- First reduction in a toy's drive, 3 to 1. It turns a level motor's motion into rotation about an upright pin.
- Datum: the fixed 2.0 mm steel pin; heights from the boss under the gear. A post above ends at height 9.3.
- Motor pinion: acetal, 10 teeth, module 0.5, 20 degrees, shifted out by 0.3 module. Its axis crosses the pin's at height 9.6, and its teeth lie 3.0 to 9.0 mm from the pin.
- Next gear: nylon, 36 teeth, module 0.5, shifted in by 0.3 module. Its axis is 11.5 mm away and its teeth lie at heights 0.4 to 3.0. This gear must drive it 3.6 to 1.
- Above that gear, a 4.6 mm post stands on its axis.
- About 2,700 rpm; 10 N·mm with the motor stalled. Greased.
- 100,000 a year.

Two gears in one moulding keep crown and pinion in line and save a press fit. Acetal runs well on the steel pin and against the nylon wheel, where the tooth load is higher. Against the acetal motor pinion the force is only about 1.3 N at stall, and grease has to do the rest.

The crown has 30 teeth at a 7.5 mm pitch radius. They are only 0.85 mm long radially, since a crown tooth changes its shape with radius. The disc under them is 1.3 mm thick with a radius of 8.5 mm, so it passes the neighbouring post by more than half a millimetre.

Below it is a 10-tooth pinion, shifted out by 0.3 module, 4.9 mm long. That covers the full width of the nylon wheel. A hub of 4.2 mm diameter rises to height 9.0 and stays clear of the end of the motor pinion. The bore is 2.1 mm, for 0.1 mm of play.

The model, in CadQuery:

```python
"""Crown gear. The crown that the motor drives, with its pinion below it; drawn at its height above the floor, so that the boss under it ends at z = 33.0."""

import math
import cadquery as cq

THIN_WALL = 1.3
SHAFT_D = 2.0
SHAFT_POINT = 0.3
GEAR_PLAY = 0.1
MODULE, BACKLASH, PINION_SHIFT = 0.5, 0.1, 0.3
MOTOR_TEETH = 10
CROWN_TEETH = 30
PINION_TEETH = 10
ROOT_R = 0.12
CASE_Z = 28.0
GEAR_Z, GEAR_W, CROWN_Z, MOTOR_Z = CASE_Z + THIN_WALL + 0.1, 2.6, 38.0, 42.6
PRESSURE = math.radians(20)
SECOND_WHEEL_Z = GEAR_Z + GEAR_W + 1.4
MOTOR_PITCH_R = MODULE * MOTOR_TEETH / 2


def involute(angle):
    return math.tan(angle) - angle


def toothed(plane, teeth, flank):
    """A closed outline with a tooth on +x; flank lists radius and half angle from the root to the tip."""

    def side(k, sign):
        angles = [(r, 2 * math.pi * k / teeth + sign * half) for r, half in flank]
        return [(r * math.cos(a), r * math.sin(a)) for r, a in angles]

    outline = plane.moveTo(*side(0, -1)[0])
    for k in range(teeth):
        up, down, following = side(k, -1), side(k, 1), side(k + 1, -1)
        outline = (
            outline.lineTo(*up[1])
            .threePointArc(up[2], up[3])
            .lineTo(*down[3])
            .threePointArc(down[2], down[1])
            .lineTo(*down[0])
            .lineTo(*following[0])
        )
    return outline.close()


def pinion(teeth, z0, height):
    """Involute teeth, shifted out, with rounded roots."""
    pitch = MODULE * teeth / 2
    base = pitch * math.cos(PRESSURE)
    root = pitch - MODULE * (1.25 - PINION_SHIFT)
    tip = pitch + MODULE * (0.95 + PINION_SHIFT)
    start = max(base, root + 0.1)

    def half(r):
        return (math.pi / 2 + 2 * PINION_SHIFT * math.tan(PRESSURE)) / teeth + involute(PRESSURE) - involute(math.acos(base / r))

    flank = [(root, half(start)), *((r, half(r)) for r in (start, (start + tip) / 2, tip))]
    return (
        toothed(cq.Workplane("XY", origin=(0, 0, z0)), teeth, flank)
        .extrude(height)
        .edges("|Z")
        .filter(lambda e: math.hypot(e.Center().x, e.Center().y) < root + 0.01)
        .fillet(ROOT_R)
    )


def bore(part_height, d, z0=0):
    """A bore with a lead-in at each open end."""
    r, z1 = d / 2, z0 + part_height
    return (
        cq.Workplane("XZ")
        .polyline([
            (0, z0),
            (r + SHAFT_POINT, z0),
            (r, z0 + SHAFT_POINT),
            (r, z1 - SHAFT_POINT),
            (r + SHAFT_POINT, z1),
            (0, z1),
        ])
        .close()
        .revolve(360, (0, 0, 0), (0, 1, 0))
    )


def crown_tooth_section(r):
    """The section of a crown tooth at radius r, as the rack that the motor pinion rolls on there."""
    rolling = r * MOTOR_TEETH / CROWN_TEETH
    angle = math.acos(MODULE * MOTOR_TEETH / 2 * math.cos(PRESSURE) / rolling)
    pinion_tooth = 2 * rolling * ((math.pi / 2 + 2 * PINION_SHIFT * math.tan(PRESSURE)) / MOTOR_TEETH + involute(PRESSURE) - involute(angle))
    half = [
        ((2 * math.pi * r / CROWN_TEETH - pinion_tooth - BACKLASH) / 2 + (depth - rolling) * math.tan(angle), MOTOR_Z - depth)
        for depth in (MOTOR_PITCH_R + 0.85, MOTOR_PITCH_R - 0.28)
    ]
    points = [(r, y, z) for y, z in half] + [(r, -y, z) for y, z in half[::-1]]
    return cq.Wire.makePolygon([cq.Vector(*p) for p in points], close=True)


pitch, foot, top = MODULE * CROWN_TEETH / 2, SECOND_WHEEL_Z - 0.3, MOTOR_Z - 0.6

crown_plane = cq.Workplane("XY", origin=(0, 0, CROWN_Z))
disc = crown_plane.circle(pitch + 1).extrude(MOTOR_Z - MOTOR_PITCH_R - 0.8 - CROWN_Z)
hub = cq.Workplane("XY", origin=(0, 0, CROWN_Z)).circle(2.1).extrude(top - CROWN_Z)

gear = pinion(PINION_TEETH, foot, CROWN_Z - foot).union(disc).union(hub)

tooth = cq.Solid.makeLoft([crown_tooth_section(r) for r in (pitch - 0.1, pitch + 0.75)], True)
for k in range(CROWN_TEETH):
    gear = gear.union(cq.Workplane(obj=tooth).rotate((0, 0, 0), (0, 0, 1), 360 * k / CROWN_TEETH))

result = gear.cut(bore(top - foot, SHAFT_D + GEAR_PLAY, foot))
```
